Each panelboard carries a written list of its circuits in a clear pocket on the front.

- The pocket is 122 mm wide at its back and narrows evenly to 120 mm at its front, over a depth of 1 mm.
- It is 218 mm high from floor to mouth. The floor slopes in by the same 1 mm, and the top is open.
- The list has 36 places, in two columns of 18. They are filled in by hand and must all be readable through the pocket.
- An electrician draws the list out with two fingers, corrects it and slides it back.
- It must not buckle when it is pushed in.
- The air is dry and reaches 40 °C.
- 3,000 a year are needed.

This is a piece of white card, cut to shape with a rule die. It can be written on by hand, and dry air doesn't harm it.

It is 120 mm wide. The pocket measures 121 mm halfway through its depth, which is where the card's front face lies, so 0.5 mm is free at each side. With 0.5 mm of thickness it takes up half the pocket's depth. It slides easily, and the pocket keeps it from buckling.

The length is 229 mm. About 217 mm of that lies behind the clear front. Eighteen lines then get 217 / 18 = 12 mm each, enough for handwriting. The remaining 12 mm stands out at the top for two fingers.

The part in OpenSCAD (millimetres):

```openscad
// Directory card.

$fn = 96;

SLEEVE_W = 158;
SLEEVE_RIM = 18;
SLEEVE_FOOT = 12;
SLEEVE_H = 230;
CARD_T = 0.5;
CARD_GRIP = 12;

// A rectangle given by its bounds.
module span(x0, x1, y0, y1) {
    translate([x0, y0])
        square([x1 - x0, y1 - y0]);
}

module card() {
    linear_extrude(height = CARD_T)
        span(SLEEVE_RIM + 1 - SLEEVE_W / 2, SLEEVE_W / 2 - SLEEVE_RIM - 1,
             SLEEVE_FOOT + 1, SLEEVE_H + CARD_GRIP);
}

card();
```
